- Purpose: the fixed inner piece of a drone's folding front arm, between frame and hinge.
- Datum: its outer end, on the arm's axis; z runs inward to the frame.
- The hinge fitting has a 30.1 mm socket that covers z 0 to 61. The tube is bonded into it. An M3 screw enters it from the side at z 57. The screw's side differs between left and right arms.
- Two frame saddles, 30 mm in bore, hold it at z 64.5 to 73.5 and 114.5 to 123.5. An M4 screw from above fixes length and roll at z 119.
- A cable sleeve, 13 × 6 mm, runs through it.
- The motor's full thrust, 196 N upward, acts 459 mm outboard of the datum.
- Outdoors, in spray and wash water.
- Needed: 100 a year.

The bores on both sides call for 30 mm tube, so what remains is wall, alloy and holes. The worst section is at the outer saddle's edge: 196 N × 523.5 mm = 103 N·m. A 1.2 mm wall has a section modulus of 752 mm³, so it sees 136 MPa. In 7075-T6, with a yield near 500 MPa, that leaves a factor of more than three. The 27.6 mm bore passes the cables easily.

The tube is sawn to 124 mm, half a millimetre past the inner saddle, drilled in a jig, deburred inside and out, and anodised. The cables leave over the inside edge at z 124. Left sharp, it would chafe through their sleeve as the arm shakes, so it is rounded to 0.5 mm before anodising.

The 3.2 mm hole at z 57 goes through both side walls, so one part fits left and right arms. It lies at mid-height, where vertical bending gives no stress. The 4.2 mm hole for the locating screw pierces only the top wall. It sits in the inner saddle, where the bending has run out.

The part in OpenSCAD (millimetres):

```openscad
// Front stub. z = 0 is its outer end, z runs inward, and x is up.

$fn = 96;

ARM_LENGTH = 521;
CLAMP_STATIONS = [7, 57];  // the saddles' middles, in from the frame's corner, which lies ARM_LENGTH from the motor's axis
LOCATOR_HOLE = 4.2;
TUBE_D = 30;
STUB_WALL = 1.2;
CABLE_EDGE = 0.5;  // radius of the inside edge that the cables leave over
FRONT_FOLD = 441;
STUB_END = ARM_LENGTH + CLAMP_STATIONS[1] + 5;
FOLD_FLOOR = 17;
FORK_SCREWS = [75];
FOLD_SCREW_HOLE = 3.2;
LINER_FLANGE = 1;
TUBE_STOP = FOLD_FLOOR + LINER_FLANGE;
eps = 0.1;

function stub_length(fold) = STUB_END - fold - TUBE_STOP;

// A tube whose bore is rounded at its upper end.
module tube(d, wall, length, edge) {
    bore = d / 2 - wall;
    rotate_extrude()
        polygon([
            [bore, 0],
            [d / 2, 0],
            [d / 2, length],
            for (i = [0:16])
                let (a = 90 + 90 * i / 16)
                    [bore + edge + edge * cos(a), length - edge + edge * sin(a)]
        ]);
}

// The holes for the fold's screws pass both walls, so that one tube serves a left and a right arm.
module stub_holes(fold) {
    for (z = FORK_SCREWS)
        translate([0, 0, z - TUBE_STOP])
            rotate([90, 0, 0])
                cylinder(d = FOLD_SCREW_HOLE, h = TUBE_D + 2 * eps, center = true);

    translate([0, 0, ARM_LENGTH + CLAMP_STATIONS[1] - fold - TUBE_STOP])
        rotate([0, 90, 0])
            cylinder(d = LOCATOR_HOLE, h = TUBE_D / 2 + eps);
}

module front_stub() {
    difference() {
        tube(TUBE_D, STUB_WALL, stub_length(FRONT_FOLD), CABLE_EDGE);
        stub_holes(FRONT_FOLD);
    }
}

front_stub();
```
